It joins a door motor's shaft to a steel crank, and lets the crank slip when someone forces the door.
- Datum: underside of the fixed plate that the motor stands on; depths count downward.
- Shaft: 6 mm, 5.5 across its flat, ending at 11 mm depth; the flat covers its last 11 mm.
- Crank: 3 mm thick with a 10.2 mm hole, top face at 14 mm depth.
- A disc spring, 20 × 10.2 × 0.8 mm, presses the crank up with as much as 750 N. It is 1 mm high when set, and held by a thin M10 × 1 nut, 5 mm high.
- It carries 1 N m and slips at about 1.35 N m, adjustable.
- Room above the crank: 11 mm round the axis, because a link passes there. Right under the plate it is 9.2 mm, because two heads of the motor's screws hang down 1.65 mm.
- 2,000 a year.

The crank has to rub on this part without seizing, so I turn it from brass C360, which runs well against steel and cuts quickly from bar.

The head is 16 mm in diameter and 13 mm long. It fills the 14 mm above the crank but for 1 mm of air under the plate, and stays well inside the room for the link and 1.2 mm clear of the screw heads. Its lower shoulder is the friction face.

Below it a 10 mm spigot, 9.5 mm long, takes crank, spring and nut: 3 + 1 + 5 = 9 mm. Turning the nut sets the slip torque. Medium-strength threadlocker then keeps it there, because the slipping crank drags on the spring and could turn the nut. At the thread's root about 32 mm² are left round the bore, so 750 N gives 23 MPa.

The bore is reamed to 6.02 mm for a close fit on the shaft. An M4 set screw, 8.5 mm above the shoulder, bears on the flat. The wall there is 5 mm thick, enough for seven turns of thread.

The part in FreeCAD (millimetres):

```python
"""Clutch hub. The crank is squeezed against its shoulder by a disc spring, and the nut is set to slip at 1.35 N m.
The shoulder lies on z = 0, 14 mm below the plate's underside, and z points up."""

import FreeCAD as App
import Part
from FreeCAD import Vector

HUB_D = 16
HUB_H = 13
HUB_BORE = 6.02
HUB_THREAD = 10
HUB_SPIGOT = 9.5
HUB_SCREW_Z = 8.5


def pierce(piece, seats, diameter, depth):
    """Holes under seats (point, outward normal), in the piece."""
    for point, normal in seats:
        piece = piece.cut(Part.makeCylinder(diameter / 2, depth + 1, point + normal, -normal))
    return piece


def turned(*corners):
    """Revolves a section of corners (radius, z)."""
    points = [Vector(radius, 0, z) for radius, z in corners]
    section = Part.Face(Part.makePolygon(points + points[:1]))
    return section.revolve(Vector(0, 0, 0), Vector(0, 0, 1), 360)


outer, thread, bore = HUB_D / 2, HUB_THREAD / 2, HUB_BORE / 2
hub = turned((bore, -HUB_SPIGOT), (thread - 0.6, -HUB_SPIGOT), (thread, 0.6 - HUB_SPIGOT), (thread, 0), (outer, 0), (outer, HUB_H), (bore + 0.4, HUB_H), (bore, HUB_H - 0.4))
hub = pierce(hub, [(Vector(-outer, 0, HUB_SCREW_Z), Vector(-1, 0, 0))], 4, outer)

result = hub
Part.show(result)
```
